One cut end of a toothed belt has to be held under a clamp body, and this plate is the lower half of that grip. The belt is AT3, 16 mm wide and 1.9 mm thick over its teeth, which are 1.1 mm high and point down. It pulls up to 995 N and allows 64 N on each tooth.

Take x from the belt's cut end, y from its middle and heights from the lands between its teeth. The clamp body has two rims beside the belt, from y = ±8.25 to ±12.5. They reach 1.1 mm below the lands when the belt is squeezed by 0.1 mm. Four M3 screws come down at x = 9 and 33, y = ±10.3, with their tips 4.5 mm below the lands.

The plate travels in a channel 26 mm wide with its floor 5.4 mm below the lands, and it may sink by 0.3 mm. Quantity: 4,000 a year.

995 N at 64 N a tooth needs 15.5 teeth, so the plate has sixteen and is 48 mm long.

Cutting that tooth form 4,000 times a year would be slow. Instead it is extruded in 6061 as a long toothed bar, and each plate is a 25 mm slice. The width leaves 0.5 mm to each side of the channel.

Beside the belt the teeth are milled off, 1.1 mm deep, which leaves a 16.5 mm toothed track and a flat on each side. The clamp's rims land on these flats, so the squeeze is set by metal contact and not by how hard the screws are turned.

At 4.5 mm thick the plate ends flush with the screw tips. It clears the channel floor by 0.9 mm, and still by 0.6 mm when it sinks.

The M3 threads go right through, with 3.4 mm of metal under the flats. Only 0.7 mm is left outside each thread, so the screws need a set torque.

The model, in CadQuery:

```python
"""Clamp plate."""

import math
import cadquery as cq

BELT_PITCH = 3
TOOTH_H, TOOTH_TIP, TOOTH_FLANK = 1.1, 1.5, 25
TOOTH_SLOPE = math.tan(math.radians(TOOTH_FLANK))
TOOTH_ROOT = TOOTH_TIP + 2 * TOOTH_H * TOOTH_SLOPE
CLAMP_TEETH, CLAMP_W, CLAMP_T, CLAMP_TROUGH = 16, 25, 4.5, 16.5  # sixteen teeth bear 1020 N
CLAMP_L = CLAMP_TEETH * BELT_PITCH
CLAMP_SCREW_X = (9, 33)
CLAMP_SCREW_Y = 10.3
CLAMP_SCREWS = [(x, s * CLAMP_SCREW_Y) for x in CLAMP_SCREW_X for s in (-1, 1)]
SIDES = (-1, 1)


def toothed_section(teeth, thickness):
    """The belt's tooth form along a plate, in (x, z); x = 0 is the belt's cut end, and its lands lie on z = 0."""
    points = [(0, -thickness), (0, 0)]
    for k in range(teeth):
        x = (k + 0.5) * BELT_PITCH
        points += [
            (x - TOOTH_ROOT / 2, 0),
            (x - TOOTH_TIP / 2, -TOOTH_H),
            (x + TOOTH_TIP / 2, -TOOTH_H),
            (x + TOOTH_ROOT / 2, 0),
        ]
    points += [(teeth * BELT_PITCH, 0), (teeth * BELT_PITCH, -thickness)]
    return cq.Workplane("XZ").polyline(points).close()


def toothed_plate(section, length):
    """Beside the belt the teeth are taken off, which leaves two flats for the rims."""
    flats = (
        cq.Workplane("XY")
        .pushPoints([(length / 2, s * (CLAMP_TROUGH + CLAMP_W) / 2) for s in SIDES])
        .rect(length, CLAMP_W)
        .extrude(-TOOTH_H)
    )
    return section.extrude(CLAMP_W / 2, both=True).cut(flats)


blank = toothed_plate(toothed_section(CLAMP_TEETH, CLAMP_T), CLAMP_L)
screw_holes = cq.Workplane("XY").pushPoints(CLAMP_SCREWS).circle(3 / 2).extrude(-CLAMP_T)

result = blank.cut(screw_holes)
```
